Two jaws, one on each finger of a small parallel air gripper, pick 6.35 mm sample tubes out of a crowded carousel and must centre a tube and hold it against 15 N along its length. Taking the held tube's axis as datum, each finger ends 9 mm behind it and offers M3 threads 15.5 and 21.5 mm behind, with 2 mm dowels at 11.5 and 25.5 mm, all 4.5 mm to the side; the gripper, whose body begins 28 mm behind the axis, presses with 40 N a jaw and opens each by 4 mm. Bare neighbouring tubes stand 15 mm away on both sides, a 9 mm wide nose at 400 °C later comes between the open jaws from the front, where its 20 mm wide block stops 6 mm from the tube's axis, and 600 jaws a year are needed.

Space beside the tube sets the shape. The nose is 4.7 mm thick near its tip and widens to 6 mm at the finger, so an open jaw still clears the next tube by about 1.4 mm. Open, the two faces stand 11 mm apart and leave the hot nose 1 mm on each side.

A 90° V centres the tube. It also raises the grip: 40 N a jaw gives four contacts of 28 N, or 17 N along the tube at a friction of 0.15. The faces stay 3 mm apart on the tube, so the force goes into it and not from jaw to jaw. A 1.6 mm radius in the V lets a small cutter finish it.

Stainless 303 bears the heat and mills well from flat bar. The front dowel has a round hole and the rear one an open slot, so small errors in pitch don't matter. Both faces are alike, and one part serves left and right.

The part in CadQuery (millimetres):

```python
"""Jaw. x runs forward from the finger to the tube, whose axis stands at x = 60, y = 0; the V centres the tube, and the slim nose opens between its neighbours."""

import math
import cadquery as cq

CLEAR = {3: 3.4, 4: 4.5, 5: 5.5, 6: 6.6}  # clearance holes
DOWEL_PLAY = 0.02
DOWEL_SLOT = 0.5

TUBE_D = 6.35
ARM_IN = 60
JAW_GAP, JAW_W, JAW_NOSE_W, JAW_H, JAW_HOLES, JAW_PINS, JAW_SEAT = 1.5, 6, 4.7, 8, (38.5, 44.5), (34.5, 48.5), (32.5, 51)
FINGER_PINS = [(x, JAW_GAP + JAW_W / 2) for x in JAW_PINS]

apex, end = TUBE_D / 2 * math.sqrt(2), ARM_IN + 4.5
jaw = (
    cq.Workplane("XY", origin=(0, 0, -JAW_H / 2))
    .polyline([
        (JAW_SEAT[0], JAW_GAP),
        (ARM_IN - apex + JAW_GAP, JAW_GAP),
        (ARM_IN, apex),
        (ARM_IN + apex - JAW_GAP, JAW_GAP),
        (end, JAW_GAP),
        (end, JAW_GAP + JAW_NOSE_W - 1),
        (end - 1, JAW_GAP + JAW_NOSE_W),
        (JAW_SEAT[1], JAW_GAP + JAW_W),
        (JAW_SEAT[0], JAW_GAP + JAW_W),
    ])
    .close()
    .extrude(JAW_H)
    .edges(cq.selectors.NearestToPointSelector((ARM_IN, apex, 0)))
    .fillet(1.6)
)
jaw = (
    jaw.faces(">Z")
    .workplane(origin=(0, 0, 0))
    .pushPoints([(x, JAW_GAP + JAW_W / 2) for x in JAW_HOLES])
    .hole(CLEAR[3])
    .faces(">Z")
    .workplane(origin=(0, 0, 0))
    .pushPoints(FINGER_PINS[1:])
    .hole(2 + DOWEL_PLAY)
)

# the rear dowel's slot is open to the jaw's end
slot = (
    cq.Workplane("XY", origin=(0, 0, -JAW_H / 2))
    .center(FINGER_PINS[0][0] + DOWEL_SLOT - JAW_W / 2, FINGER_PINS[0][1])
    .slot2D(JAW_W + 2 + DOWEL_PLAY, 2 + DOWEL_PLAY)
    .extrude(JAW_H)
)

result = jaw.cut(slot)
```
